If a capacitor cell fails, gas bulges its lid and lifts three terminals. This part holds back the pins soldered into them, so that the pins tear. Datum: the centre of the lower face of the insulating sheet under the lid; heights are downward.

- Pins: 3 mm diameter, at x = -24, 0, 24. Their 7 mm heads bear against the part's underside at 15 mm and pull up with 520 N each.
- Only the lid's ends stay still; bear on the sheet beyond x = ±49.
- Terminals hang down to 8.5 mm, with 17 mm collars round them.
- Also holds down a pack of about 1 kg, whose top is at 27.8 mm and takes load at (±40, 14.5) and (±15, -14.5).
- Room: 110 x 89 mm.
- Must insulate at 480 V in warm oil, and stand soldering at the pin heads.
- 12,000 a year.

This is a beam with supports at its ends and three loads near its middle. It has to insulate and must not soften under a soldering iron, so I compression mould it from glass-filled polyester, a thermoset.

The beam is a channel, about 109 x 37 mm at its top and 15 mm high, open upward so that the terminals hang inside it. Its floor is 4 mm thick and the side walls are about 6.4 mm. The two ends stand 1 mm above the side walls, so only they touch the sheet.

With 780 N at the middle of each end's foot, 52 mm out, the bending moment at the centre is 780 x 52 - 520 x 24 = 28 N m, which gives about 55 MPa.

The pins pass through 5 mm holes, small enough for the 7 mm heads to bear on the floor. Four posts, 12.8 mm long, reach down to the pack. Walls, holes and posts have 1.5° of draft.

CAD program (OpenSCAD, mm):

```openscad
// Bridge. Bears under the lid's ends only, and holds the pins' heads and the pack down.
// Origin: the centre of the floor's underside, 15 mm below the brief's datum; z points up.

$fn = 96;
eps = 0.01;

CELL_H = 203;
CAN_T = 0.6;
PANEL_DEPTH = 3;
PANEL_Z = CELL_H - PANEL_DEPTH;
STUD_PITCH = 24;
INSULATOR_T = 1;
PIN_HOLE = 5;
BRIDGE_L = 108;
BRIDGE_W = 36;
BRIDGE_H = 15;
BRIDGE_T = 4;
BRIDGE_SIDE = 6;
BRIDGE_R = 6;
BRIDGE_LEG = 5;
BRIDGE_GAP = 1;
BRIDGE_DRAFT = 1.5;
POST_D = 5.5;
POST_Y = 14.5;
POST_OUTER = 40;
POST_INNER = 15;
UNDER_LID = PANEL_Z - CAN_T;
INSULATOR_Z = UNDER_LID - INSULATOR_T;
BRIDGE_Z = INSULATOR_Z - BRIDGE_H;
PAD_T = 2;
ELEMENT_H = 158;
CORE_END = 3;
CAP_T = 2;
ELEMENT_Z = CAN_T + PAD_T + CAP_T + CORE_END;
PACK_TOP = ELEMENT_Z + ELEMENT_H;
POST_H = BRIDGE_Z - PACK_TOP - CORE_END - CAP_T;
PHASES = [-STUD_PITCH, 0, STUD_PITCH];
POSTS = [for (p = [[POST_OUTER, POST_Y], [POST_INNER, -POST_Y]], side = [-1, 1]) [side * p[0], p[1]]];

FLOOR_R = 1;  // fillet around the pocket's floor

// Round, with radius r at z = 0, and wider upwards by the draft
module drafted(r, z0, z1) {
    translate([0, 0, z0])
        cylinder(h = z1 - z0, r1 = r + z0 * tan(BRIDGE_DRAFT), r2 = r + z1 * tan(BRIDGE_DRAFT));
}

// Hull of the children set at the corner centres of an l x w rectangle with corner radius r
module corners(l, w, r) {
    hull()
        for (x = [-1, 1], y = [-1, 1])
            translate([x * (l / 2 - r), y * (w / 2 - r), 0])
                children();
}

// Corner radius of the pocket at height z
function pocket_r(z) = BRIDGE_R / 2 - (BRIDGE_H - z) * tan(BRIDGE_DRAFT);

module pocket() {
    steps = 16;
    fillet_z = BRIDGE_T + FLOOR_R;
    fillet_x = pocket_r(fillet_z) - FLOOR_R / cos(BRIDGE_DRAFT);
    corners(BRIDGE_L - 2 * BRIDGE_T, BRIDGE_W - 2 * BRIDGE_SIDE, BRIDGE_R / 2)
        rotate_extrude()
            polygon(concat(
                [[0, BRIDGE_T]],
                [for (i = [0:steps])
                    let (a = -90 + i * (90 - BRIDGE_DRAFT) / steps)
                    [fillet_x + FLOOR_R * cos(a), fillet_z + FLOOR_R * sin(a)]],
                [[pocket_r(BRIDGE_H + eps), BRIDGE_H + eps], [0, BRIDGE_H + eps]]
            ));
}

module bridge() {
    difference() {
        corners(BRIDGE_L, BRIDGE_W, BRIDGE_R)
            drafted(BRIDGE_R, 0, BRIDGE_H);
        pocket();
        translate([0, 0, BRIDGE_H])
            cube([BRIDGE_L - 2 * BRIDGE_LEG, 2 * BRIDGE_W, 2 * BRIDGE_GAP], center = true);
        for (x = PHASES)
            translate([x, 0, 0])
                drafted(PIN_HOLE / 2, -eps, BRIDGE_T + eps);
    }
    for (p = POSTS)  // down to the places where the pack takes load
        translate([p[0], p[1], 0])
            drafted(POST_D / 2, -POST_H, eps);
}

bridge();
```
